Upright shaft that drives one trowel rotor and carries the robot's weight on it. Heights are in mm above the lower end of the rotor hub's bore.

- 0 to 35: hub with a 1:10 taper bore, 34.7 mm at its top, and an 8 mm keyway; an M10 end bolt and washer draw it up from below.
- 35 to 104: a bronze collar, bore 35, slides by 10 mm.
- 106 to 114: lip seal for 35 mm.
- 120 to 138 and 184 to 202: taper roller bearings 30207, back to back; an M35 x 1.5 nut, 11 mm thick, sets their play from above.
- 216 to 258: reducer's hollow shaft, bore 30, 8 mm keyway.
- Torque 120 Nm, peak 200; tilting moment 152 Nm at the rotor; thrust 1 kN.
- Alkaline slurry at the lower end.
- 200 a year.

The diameters step down from a single 43 mm collar, which holds the lower bearing's cone from beneath. Below it the shaft is 34.93 mm for the sliding collar and the seal, then tapers into the hub. The shaft stops 1 mm short of the hub's lower end, so the end bolt can always pull the taper tight.

The tilting moment gives 152,000 / 4,184 = 36 MPa under the bearings, and peak torque adds 24 MPa of shear. Stiffness and wear matter more than strength here. I turn it from pre-hardened 42CrMo4, which needs no heat treatment afterwards that could bend it.

The lower cone's seat is 35.02 mm, a press fit. The upper one is 34.98 mm, so the nut can slide that cone to set the play. Taper and bearing seats are ground in line. Two milled seats take 8 x 7 keys, 28 mm long in the hub and 36 mm in the reducer. Nickel, 10 µm thick, protects the rest, apart from the thread and the reducer's end, from slurry. Plated, that end would grow from 29.98 to 30.00 mm and leave no play in the reducer's bore. The seal's track is plunge-ground before plating, since a turned spiral would pump past the lip.

CAD program (FreeCAD, mm):

```python
"""Main shaft, upright as in use; the brief's heights count from z = 56 (SEAT_Z), the lower end of the rotor hub's bore."""

import FreeCAD as App
import Part
from FreeCAD import Vector

COARSE = {3: 0.5, 4: 0.7, 5: 0.8, 6: 1, 8: 1.25, 10: 1.5, 12: 1.75}
HUB_TOP = 91
SEAT_Z = 56
SHAFT_D, SHAFT_END_D, SHAFT_Z0, SHAFT_Z1 = 35, 30, SEAT_Z + 1, 312
TAPER, TAPER_Z = 1 / 10, HUB_TOP + 3  # the rotor hub's seat, and where it would reach the shaft's full size
KEY_L, KEY_Z, HUB_KEY_L, HUB_KEY_Z = 36, SHAFT_Z1 - 20, 28, SHAFT_Z0 + 17  # DIN 6885 A 8 x 7
BEARING_T = 18.25
BEARING_Z0 = 176
BEARING_Z1 = 258
CUP_ZS = (BEARING_Z0 + BEARING_T, BEARING_Z1 - BEARING_T)
SHAFT_NUT_H = 11
SHAFT_PITCH = 1.5
Z = Vector(0, 0, 1)


def lathe(*corners):
    """A round piece about the Z axis, from the corners (diameter, z) of its half section."""
    points = [Vector(d / 2, 0, z) for d, z in corners]
    face = Part.Face(Part.makePolygon(points + points[:1]))
    return face.revolve(Vector(0, 0, 0), Z, 360)


def pilot(d, depth):
    """Diameter and full depth of the drill that begins a blind tapped bore."""
    return round(d - COARSE[d] + 0.01, 1), depth + 3 * COARSE[d]


def tapped_bore(z, d, depth):
    """The solid to cut for a blind tapped bore that goes up from z."""
    drill_d, drill_depth = pilot(d, depth)
    return lathe((0, z), (d, z), (d, z + depth), (drill_d, z + depth),
                 (drill_d, z + drill_depth), (0, z + drill_depth + 0.3 * drill_d))


def stud_end(d, tip, shoulder, pitch):
    """Corners of a male thread, from its chamfered tip to the relief at its shoulder."""
    way = 1 if shoulder > tip else -1
    root, relief = round(d - 1.4 * pitch, 1), shoulder - way * relief_width(pitch)
    return [(root, tip), (d, tip + way * (d - root) / 2), (d, relief), (root, relief), (root, shoulder)]


def relief_width(pitch):
    return next(w for w in (2, 2.65, 3.15, 4.15, 6) if w >= 1.75 * pitch)


def on_taper(z):
    """The corner of the rotor hub's seat at a height."""
    return SHAFT_D - TAPER * (TAPER_Z - z), z


SEAT_D, SLIP_D, FIT_D, GUIDE_D, SHOULDER_D = SHAFT_D + 0.02, SHAFT_D - 0.02, SHAFT_END_D - 0.02, SHAFT_D - 0.07, 43
GUIDE_Z, GUIDE_TOP, THREAD_ZS = TAPER_Z - (SHAFT_D - GUIDE_D) / TAPER, BEARING_Z0 - 5, (BEARING_Z1 - 2, BEARING_Z1 + SHAFT_NUT_H + 1.5)
SHAFT_LOWER = [(SHAFT_END_D - 1, SHAFT_Z0), on_taper(SHAFT_Z0 + 1), (GUIDE_D, GUIDE_Z), (GUIDE_D, GUIDE_TOP), (SHOULDER_D, GUIDE_TOP)]
SHAFT_UPPER = [(FIT_D - 2, SHAFT_Z1), (FIT_D, SHAFT_Z1 - 1), (FIT_D, THREAD_ZS[1]), *stud_end(SHAFT_D, *THREAD_ZS[::-1], SHAFT_PITCH), (SLIP_D, THREAD_ZS[0]),
               (SLIP_D, CUP_ZS[0] + 1), (SEAT_D, CUP_ZS[0]), (SEAT_D, BEARING_Z0), (SHOULDER_D, BEARING_Z0)]
KEY_FLOOR, HUB_KEY_FLOOR = SHAFT_END_D / 2 - 4, SHAFT_D / 2 - 5
KEY_SEATS = [(KEY_FLOOR, KEY_Z, KEY_L), (HUB_KEY_FLOOR, HUB_KEY_Z, HUB_KEY_L)]


def key_seat(floor, z, length):
    r = 8 / 2
    low, high = z - length / 2 + r, z + length / 2 - r
    a, b = Vector(floor, -r, low), Vector(floor, -r, high)
    c, d = Vector(floor, r, high), Vector(floor, r, low)
    wire = Part.Wire([
        Part.LineSegment(a, b).toShape(),
        Part.Arc(b, Vector(floor, 0, high + r), c).toShape(),
        Part.LineSegment(c, d).toShape(),
        Part.Arc(d, Vector(floor, 0, low - r), a).toShape(),
    ])
    return Part.Face(wire).extrude(Vector(6, 0, 0))


shaft = lathe((0, SHAFT_Z0), *SHAFT_LOWER, *reversed(SHAFT_UPPER), (0, SHAFT_Z1))
for seat in KEY_SEATS:
    shaft = shaft.cut(key_seat(*seat))
shaft = shaft.cut(tapped_bore(SHAFT_Z0, 10, 22))

result = shaft
Part.show(result)
```
